Inside each half of a split furnace body, this shell holds a half-octagonal fibre heater, 160 mm across flats, 300 long and about 1 kg, away from the outer casing; 600 are needed a year, and it may reach several hundred degrees. From the middle of the hot zone (x across, y back from the parting plane, z up), it hangs on casing tabs whose faces lie at y 9, with M4 screws at x ±97, z ±115, and carries cover strips whose backs lie at y 3, with M3 screws at x ±99, z ±132. Live 2 mm heater tails leave both sides at y 24, z 99 and need 5 mm of air, also while the heater goes in from 10.5 mm lower, in the rear half two 5 mm thermocouples enter from behind at x 0, z 0 and 40, and the end caps leave 280 mm of height.

Paint and zinc would burn off here, so the shell is bare 304. At 1 mm it is stiff enough once folded into half an octagon, and laser and brake make that shape without a tool. The inside is 160 across flats, to bear on the fibre, and the height is 278, to go between the caps.

The tabs and the strips lie at different depths, so the flanges do too. Four ears, 14 mm high, have their backs at y 9 for the tabs. At each end another pair has its front at y 3 for the strips. The flange between them is cut away.

The tails pass through an open notch in each side. It is 22.5 high: the 2 mm tail, 5 mm of air above and below, and the 10.5 mm lift. It reaches back to y 30.

The thermocouple holes are 9 mm, so the probes never touch. The strip screws get M3 clinch nuts, of the hardened kind that stainless needs.

CAD program (CadQuery, mm):

```python
"""Inner shell. It hangs on the casing tabs by four ears; four more, at its ends, carry the cover strips."""

import math
import cadquery as cq

THIN = 1  # stainless pieces inside the body
CLEAR = {3: 3.4, 4: 4.5, 5: 5.5, 6: 6.6}  # clearance holes
CLINCH = {3: (4.2, 6.3, 1.5), 4: (5.4, 7.9, 2), 5: (6.4, 8.7, 2), 6: (8.7, 11, 4)}  # shank, body, height
WASHER = {4: (4.3, 9, 0.8), 5: (5.3, 10, 1)}  # ISO 7089: bore, outside, thickness
NUT_M4 = (4, 7, 3.2)  # ISO 4032: thread, flats, height
BODY_D = 230
OPENING_H = 280
FIBRE_R, FIBRE_H = 80, 300  # half an octagon, to its flats; its ends reach behind the lips of the caps
ZONE_H = 200
LEAD_D = 2
LEAD_Z = (ZONE_H - LEAD_D) / 2
LEAD_AIR = 5  # round a tail in the inner shell
HEATER_DROP = (FIBRE_H - OPENING_H) / 2 + 0.5  # with the bottom cap off, the heater sinks clear of the top cap's lip
STRIP_H = 278
STRIP_Y = 3
STRIP_SCREW = (99, 132)
EAR_X, EAR_Y, EAR_Z, EAR_W, EAR_END = 97, 8, 115, 14, 106  # ears of the inner shell
POST_Y = 44
BUSH_L = 15
TAIL_Y = POST_Y - BUSH_L - NUT_M4[2] - WASHER[4][2] - LEAD_D / 2
PROBE_HOLE = 7
PROBE_Z = (0, 40)
Z = cq.Vector(0, 0, 1)
BOTH = (-1, 1)


def folded(points, thickness, z=0):
    """The section of a bent sheet that lies to the left of the points."""
    line = [cq.Vector(*p) for p in points]
    normals = [Z.cross(b - a).normalized() for a, b in zip(line, line[1:])]
    pairs = list(zip([normals[0], *normals], [*normals, normals[-1]]))
    other = [p + (a + b) * (thickness / (1 + a.dot(b))) for p, (a, b) in zip(line, pairs)]

    # radii of the bends: the sheet's thickness inside, twice that outside
    near = [2 * thickness if a.cross(b).z > 0 else thickness for a, b in pairs[1:-1]]
    far = [3 * thickness - r for r in near]
    corners = line + other[::-1]
    radii = [0, *near, 0, 0, *far[::-1], 0]

    section = cq.Workplane("XY", origin=(0, 0, z)).moveTo(corners[0].x, corners[0].y)
    for k in range(1, len(corners)):
        p, radius = corners[k], radii[k]
        if not radius:
            section = section.lineTo(p.x, p.y)
            continue
        before = (corners[k - 1] - p).normalized()
        after = (corners[k + 1] - p).normalized()
        setback = radius / math.tan(before.getAngle(after) / 2)
        start, end = p + before * setback, p + after * setback
        section = section.lineTo(start.x, start.y).tangentArcPoint((end.x, end.y), relative=False)
    return section.close()


def half_octagon(flat, start):
    """Corners of the heater's outline, from right to left."""
    short = flat * math.tan(math.radians(22.5))
    return [(flat, start), (flat, short), (short, flat), (-short, flat), (-flat, short), (-flat, start)]


def inner_section(ears, z=0):
    """Half an octagon between two flanges, whose faces lie this far behind the parting plane."""
    back = ears + THIN
    return folded([(EAR_END, back), *half_octagon(FIBRE_R + THIN, back), (-EAR_END, back)], THIN, z)


air = LEAD_D / 2 + LEAD_AIR

# of the flanges only four ears are left
ears = cq.Workplane("YZ").rarray(1, 2 * EAR_Z, 1, 2).rect(BODY_D, EAR_W).extrude(EAR_END, both=True)
trim = cq.Workplane("XY").box(2 * EAR_END, 2 * (EAR_Y + 3 * THIN), STRIP_H).cut(ears)

# round the element's tails
tails = (
    cq.Workplane("XY")
    .box(2 * EAR_END, 2 * (TAIL_Y + air), HEATER_DROP + 2 * air)
    .edges("|X")
    .fillet(air)
    .translate((0, 0, LEAD_Z - HEATER_DROP / 2))
)

shell = inner_section(EAR_Y).extrude(STRIP_H / 2 - EAR_W, both=True).cut(trim).cut(tails)
for s in BOTH:
    shell = shell.union(inner_section(STRIP_Y, s * (STRIP_H - EAR_W) / 2).extrude(EAR_W / 2, both=True))

ear_holes = (
    cq.Workplane("XZ", origin=(0, EAR_Y, 0))
    .rarray(2 * EAR_X, 2 * EAR_Z, 2, 2)
    .circle(CLEAR[4] / 2)
    .extrude(-2 * THIN)
)
strip_holes = (
    cq.Workplane("XZ", origin=(0, STRIP_Y - THIN, 0))
    .rarray(2 * STRIP_SCREW[0], 2 * STRIP_SCREW[1], 2, 2)
    .circle(CLINCH[3][0] / 2)
    .extrude(-2 * THIN)
)
probe_holes = (
    cq.Workplane("XZ", origin=(0, FIBRE_R + THIN, 0))
    .pushPoints([(0, z) for z in PROBE_Z])
    .circle((PROBE_HOLE + 2) / 2)
    .extrude(2 * THIN)
)

result = shell.cut(ear_holes).cut(strip_holes).cut(probe_holes)
```
